Design the case-side link of a door's folding stay, which must also stop the door when it is level. Datum: the link's fixed post; y to the rear, z up.

Door shut: the knee joint is at (-9.5, -103). Door level: the other link, 103 mm long, ends on a door pin at (-150.5, -141). The knee must stop short of straight there, or the pair may not fold again. The case's front wall is a flat face at y = 5 and may be used as a stop. The shut door's inner face is at y = -14, and a pin head of 3.25 radius sits at (-9.5, 0).

Post and knee pin have 4 mm journals, 2.6 long between shoulders. The other link pulls with 50 N in use and an estimated 170 N if the door falls. Yearly need: 8,000.

The shut position fixes the length between bores: √(9.5² + 103²) = 103.4 mm. Together the links measure 206.4, and the level door needs 206.2, so the knee stops about 5 degrees short of straight.

A heel does the stopping. It is a finger 7 mm wide with a round end, which touches the front wall 12 mm above the post when the door is level. With the door shut it turns forward and clears both the pin head and the door.

The arm is blanked from 2 mm DC01 steel and zinc-plated, which leaves 0.6 mm of play between the shoulders. Both bores are 4.2 in ends of 4.1 radius. The bent knee puts the pull 9.2 mm off the post, so 50 N bends the arm there with 460 Nmm. Bending and pull together give about 30 MPa, and 170 N about 100 MPa, which the steel still bears.

The model, in OpenSCAD:

```openscad
/*
Stay arm. Origin: its post; it lies flat, with the knee along x and its thickness along z.
The places below are y (to the rear) and z (up) from the case's lower front edge. With the door level the heel meets the front wall, just before the knee is straight.
*/

$fn = 96;

T = 1;  // the front wall's thickness
FRONT = 21;
COLUMN_Y = 15;
PIVOT_Y = 5.5;
PIVOT_Z = 38;
HINGE_T = 2;
JOURNAL = 4;
EYE = JOURNAL / 2 + 0.1 + HINGE_T;
EYE_BORE = JOURNAL + 0.2;
// each stay folds at a knee behind the door
STAY_Z = 179;
STAY = 103;
HEEL = [3.5, 12];  // its arm's heel: radius, rise over the post
POST = [COLUMN_Y, STAY_Z];
KNEE = [PIVOT_Y, STAY_Z - STAY];
ARM = norm(KNEE - POST);

function bearing(a, b) = atan2(b[1] - a[1], b[0] - a[0]);

level = [PIVOT_Y + PIVOT_Z - STAY_Z, PIVOT_Z];  // the stay's pin in the open door
span = norm(level - POST);
slant = bearing(POST, level) + acos((ARM^2 + span^2 - STAY^2) / (2 * ARM * span));
heel = [FRONT - T - COLUMN_Y - HEEL[0], HEEL[1]];
reach = norm(heel);

module bar(length, r) {
    hull()
        for (x = [0, length])
            translate([x, 0])
                circle(r = r);
}

module heel_bar() {
    rotate(bearing([0, 0], heel) - slant)
        bar(reach, HEEL[0]);
}

module arm() {
    linear_extrude(height = HINGE_T)
        difference() {
            union() {
                bar(ARM, EYE);
                heel_bar();
            }
            for (x = [0, ARM])
                translate([x, 0])
                    circle(d = EYE_BORE);
        }
}

arm();
```
